- Fills the opening in the front of a spraying drone's nose cover and keeps spray out of the electronics behind.
- Datum: the cover's outer front face, which leans back 2 degrees; heights are above the frame's lower plate.
- The opening is 92 mm wide at the bottom and 90 at the top, from 24 to 93 mm high, with top corners of 14 mm radius. It is open below.
- The cover is 2.2 mm thick, in ASA.
- Inside, a tray's rim stands 28 mm high, 1.8 mm behind the cover's wall. A foam tape on the tray, 3 mm thick and from 23 to 28 mm high, is squeezed into that gap and seals it.
- Load: a washing jet or a push by hand. Full sun. 600 a year.

The panel has to sit flush, seal at its edge and stay put under a push from outside. It is moulded in ASA, which stands sunlight and expands with the cover.

Its face is 2.2 mm thick, the cover's own thickness, and 0.2 mm smaller all round than the opening. Behind it a 1.2 mm flange, a whole sheet that makes the panel 3.4 mm thick there, reaches 4 mm past the opening at the sides and top. That laps the inside of the cover, gives a band for glue and covers the gap down to the flange's lower end. A push from outside loads the glue, so the band runs up both sides and across the top.

The flange starts about 30 mm up, 2 mm over the tray's rim. Carried lower, it would fill 1.2 of the 1.8 mm in front of the tray. The face itself goes on down to 24 mm, level with the cover's edge, and bears on the tray's tape.

Between the tape's top at 28 mm and the flange at 30 mm, the gap at each side has nothing behind it: left open, a slit 0.2 mm wide and 2 mm high would let a washing jet in over the tray's rim. So when the panel is glued in, both side gaps are filled with glue from 24 mm up to the flange, and the glue is wiped flush inside, where the tape bears.

The part in FreeCAD (millimetres):

```python
"""Nose panel. The origin is the middle of the frame's lower plate, on its upper face; Z is up and the nose points to -Y.
The cover's outer front face passes through y = -336 at z = -2."""

import FreeCAD as App
import Part
from FreeCAD import Vector

COVER_WALL = 2.2
COVER_DRAFT = 2
NOSE_Y = -336
SKIRT_HIGH = 24
PANEL_W, PANEL_TOP, PANEL_R = 90, 93, 14
TRAY_H = 28
X = Vector(1, 0, 0)

COVER_FRONT = App.Placement(Vector(0, NOSE_Y, -2), App.Rotation(X, 90 - COVER_DRAFT))


def panel_plate(grow, depth, thickness, low=SKIRT_HIGH + 2):
    """A plate with rounded upper corners, drawn in the frame of COVER_FRONT; its back is at depth."""
    x, top = PANEL_W / 2 + grow, PANEL_TOP + 2 + grow
    x_low = x + 1 - (low - SKIRT_HIGH) / 70
    points = [Vector(x_low, low, -depth), Vector(x, top, -depth), Vector(-x, top, -depth), Vector(-x_low, low, -depth)]
    plate = Part.Face(Part.makePolygon(points + points[:1])).extrude(Vector(0, 0, thickness))
    corners = [e for e in plate.Edges if abs(e.CenterOfMass.x) > 1 and e.CenterOfMass.y > top - 0.01]
    return plate.makeFillet(PANEL_R + grow, corners)


panel = panel_plate(-0.2, COVER_WALL, COVER_WALL)
flange = panel_plate(4, COVER_WALL + 1.2, 1.2, TRAY_H + 4)      # below this flange, glue fills the gap at each side

result = panel.fuse(flange).removeSplitter()
result.Placement = COVER_FRONT
Part.show(result)
```
